- Half of a clamp that holds a tubular arch under the side rail of a catamaran's payload tray. Each clamp has an upper and a lower half.
- Datum: the tube's axis, which crosses under the rail at right angles.
- Tube: aluminium, 50 mm outside, 3 mm wall.
- Rail: 30 mm wide, its flat underside 33 mm above the datum.
- Two M8 bolts come down through the rail, 36 mm before and behind the datum, and pass both halves.
- About 1,530 N on each clamp in waves, up or down. The tube must neither slide nor turn.
- The next clamp along the rail is centred 190 mm away.
- Salt spray.
- 160 a year.

Friction has to hold the tube, so the bolts must squeeze it before the halves meet. Each half stops 0.5 mm short of the tube's centre, which leaves a 1 mm gap to close on.

The height of 33 mm fills the space up to the rail and leaves 8 mm of metal over the tube. The same height below lets one piece serve as top and bottom: one drawing and one fixture for all 160.

The block is milled from 6061-T6, as wide as the rail at 30 mm. It is 96 mm long. The 9 mm bolt holes have 6.5 mm of metal towards the tube and 7.5 mm outside. A bent strap would be lighter, but it would press the 3 mm tube along narrow lines; the bored half bears all round.

CAD program (OpenSCAD, mm):

```openscad
// Arch saddle. Two of them squeeze a rear arch tube under the tray's rail.

$fn = 96;

ARCH_D = 50;
REAR_TOP_Z = 1412;
SADDLE_L = 96;
SADDLE_BOLT = 36;
SADDLE_GAP = 1;
TRAY_Z = 1480;
TRAY_H = 70;
TRAY_RAIL = 30;
TRAY_UNDER = TRAY_Z - TRAY_H / 2;
CLEAR_8 = 9;
BOTH = [-1, 1];
eps = 0.01;

// Cylinders that start at the points and run upwards.
module rods(points, d, length) {
    for (p = points)
        translate(p)
            cylinder(d = d, h = length);
}

// One half of a split block, above a bore along Y.
module half_block(bore, height, gap, r = 3) {
    rotate([90, 0, 0])
        linear_extrude(TRAY_RAIL, center = true)
            difference() {
                hull() {
                    translate([-SADDLE_L / 2, gap / 2])
                        square([SADDLE_L, height - r - gap / 2]);
                    for (s = BOTH)
                        translate([s * (SADDLE_L / 2 - r), height - r])
                            circle(r);
                }
                circle(d = bore);
            }
}

SADDLE_H = TRAY_UNDER - REAR_TOP_Z;

module saddle() {
    difference() {
        half_block(ARCH_D, SADDLE_H, SADDLE_GAP);
        rods([for (s = BOTH) [s * SADDLE_BOLT, 0, 0]], CLEAR_8, SADDLE_H + eps);
    }
}

saddle();
```
